Background: the right drive wheel of a barn robot needs a cover on its outer side. Positions are fore and aft of the wheel's axis, heights from the floor.
- The tyre's outer face is 23 mm inside the flat seat on which the panel lies.
- Rear seat: a post with M6 threads 178 mm behind, at heights 90 and 265. The next panel begins 191 mm behind.
- Front seat: the end of the steel bow, leaning 14° inward toward the front, with M6 threads 211 mm ahead at heights 110 and 250. The two seats' planes meet 195 mm ahead. A rubber skirt ends 13 mm ahead of those threads.
- A moving hood passes above at 304 mm. It gives up to 30 mm when it meets a leg, and the panel must stand further inside its rim than that.
- A wheel arch is welded to the panel's inner face.
- A knee may lean on it with 300 N. Manure and washing.
- It must come off for wheel changes. 50 a year.

The knee sets the thickness. Between its screws the panel spans about 390 mm, and 300 N in the middle of a 3 mm steel sheet, 255 mm high, bends it by some 3 mm. The tyre is 23 mm away. S235 also lets the wheel arch be welded on.

The sheet is laser-cut and rolled through a single 14° bend at its front, with a 48 mm inner radius, so that it lies flat on both seats. It reaches from 40 to 295 mm high, which leaves 9 mm under the hood.

At its front the panel doesn't stand far enough inside the hood's rim. Where the flat begins, the rim is only about 5 mm further out than the panel, and it gains 30 mm only at 87 mm ahead of the axis. Ahead of that point a leg can meet the steel while the hood is still giving. The hood's rim must be brought out there, to more than 30 mm beyond the panel along its whole length.

Ahead it stops 3 mm from the skirt, and behind it leaves a 2 mm joint to the next panel. Four screws hold it, in 7.5 mm holes for M6: the extra 1.5 mm takes up what welding does to the frame. Powder coat goes on after the arch is welded.

CAD program (CadQuery, mm):

```python
"""Side panel. x points to the robot's left from its centre line, y to its tail, z up from the floor; the wheel's axis is at y = 195."""

import math
import cadquery as cq

HALF, LENGTH = 485, 1190
TAIL = LENGTH / 2
NOSE_X, NOSE_R = -188, 165
SWEEP, LEFT_R = 26, 460
RIGHT_LEAN = 14
BODY_RIGHT, BODY_TAIL, RIGHT_R, TAIL_R = 465, 566, 60, 55  # how far the body's outline reaches to the right and the tail, and its corner radii there
SKIRT_TOP = 295
SKIRT_T = 12
PANEL_T, PANEL_RUN, PANEL_LAP, PANEL_ZS = 3, 1643, 1653, (110, 250)
SIDE_JOINT = 385
PANEL_GAP = 2
FLOOR_Z = 40
FLANK_SCREWS = [(373, 90), (373, 265)]


def tan(degrees):
    return math.tan(math.radians(degrees))


def way(degrees):
    return cq.Vector(math.cos(math.radians(degrees)), math.sin(math.radians(degrees)))


def corners():
    """The plan's corners with their radii, clockwise from the left shoulder."""
    centre = cq.Vector(NOSE_X, NOSE_R - TAIL)
    nose = centre + way(225 + (SWEEP + RIGHT_LEAN) / 2) * (NOSE_R / math.cos(math.radians(45 + (SWEEP - RIGHT_LEAN) / 2)))
    return [
        (cq.Vector(HALF, nose.y + (HALF - nose.x) * tan(SWEEP)), LEFT_R),
        (nose, NOSE_R),
        (cq.Vector(-BODY_RIGHT, nose.y + (BODY_RIGHT + nose.x) / tan(RIGHT_LEAN)), RIGHT_R),
        (cq.Vector(-BODY_RIGHT, BODY_TAIL), TAIL_R),
    ]


def legs():
    """The outline's arcs and straights: run at the start, length, start point, outward direction, radius."""
    turns, points, found, run, out = (90 - SWEEP, 90 + SWEEP - RIGHT_LEAN, RIGHT_LEAN, 90), corners(), [], 0, 0
    for (point, radius), (after, after_radius), turn, after_turn in zip(points, points[1:], turns, turns[1:]):
        tangent, arc = radius * tan(turn / 2), radius * math.radians(turn)
        straight = (after - point).Length - tangent - after_radius * tan(after_turn / 2)
        found.append((run, arc, point - way(out - 90) * tangent, out, radius))
        out -= turn
        found.append((run + arc, straight, point + way(out - 90) * tangent, out, None))
        run += arc + straight
    return found


def station(run, inset=0, z=0):
    """The plane that touches the outline at that run: its z points outward, its x up."""
    first, _, start, out, radius = [leg for leg in legs() if leg[0] <= run + 1e-6][-1]
    if radius:
        centre, out = start - way(out) * radius, out - math.degrees((run - first) / radius)
        point = centre + way(out) * radius
    else:
        point = start + way(out - 90) * (run - first)
    return cq.Plane(origin=point - way(out) * inset + cq.Vector(0, 0, z), xDir=(0, 0, 1), normal=way(out))


def stretches(start, end):
    """The legs between two runs: from, to, radius."""
    return [(max(first, start), min(first + length, end), radius) for first, length, _, _, radius in legs() if first < end and first + length > start]


def band(start, end, inset, thick, bottom):
    """A strip that follows the outline, seen from above."""

    def at(run, depth):
        point = station(run, depth).origin
        return point.x, point.y

    def follow(sketch, a, b, radius, depth):
        if radius:
            return sketch.threePointArc(at((a + b) / 2, depth), at(b, depth))
        return sketch.lineTo(*at(b, depth))

    sketch = cq.Workplane("XY", origin=(0, 0, bottom)).moveTo(*at(start, inset))
    for a, b, radius in stretches(start, end):
        sketch = follow(sketch, a, b, radius, inset)
    sketch = sketch.lineTo(*at(end, inset + thick))
    for a, b, radius in reversed(stretches(start, end)):
        sketch = follow(sketch, b, a, radius, inset + thick)
    return sketch.close()


def bent_strip(start, end, inset, thick, bottom, top, holes):
    """A sheet rolled to the outline, with holes (run, z, width)."""
    strip = band(start, end, inset, thick, bottom).extrude(top - bottom)
    for run, z, d in holes:
        strip = strip.cut(cq.Workplane(station(run, inset + thick / 2, z)).circle(d / 2).extrude(thick, both=True))
    return strip


def flank_run(y):
    first, _, start, _, _ = legs()[5]
    return first + y - start.y


LAP_SCREWS = [(PANEL_LAP, z) for z in PANEL_ZS]
PANEL_SCREWS = [*LAP_SCREWS, *[(flank_run(y), z) for y, z in FLANK_SCREWS]]

result = bent_strip(
    PANEL_RUN,
    flank_run(SIDE_JOINT - PANEL_GAP / 2),
    SKIRT_T - PANEL_T,
    PANEL_T,
    FLOOR_Z,
    SKIRT_TOP,
    [(*screw, 7.5) for screw in PANEL_SCREWS],
)
```
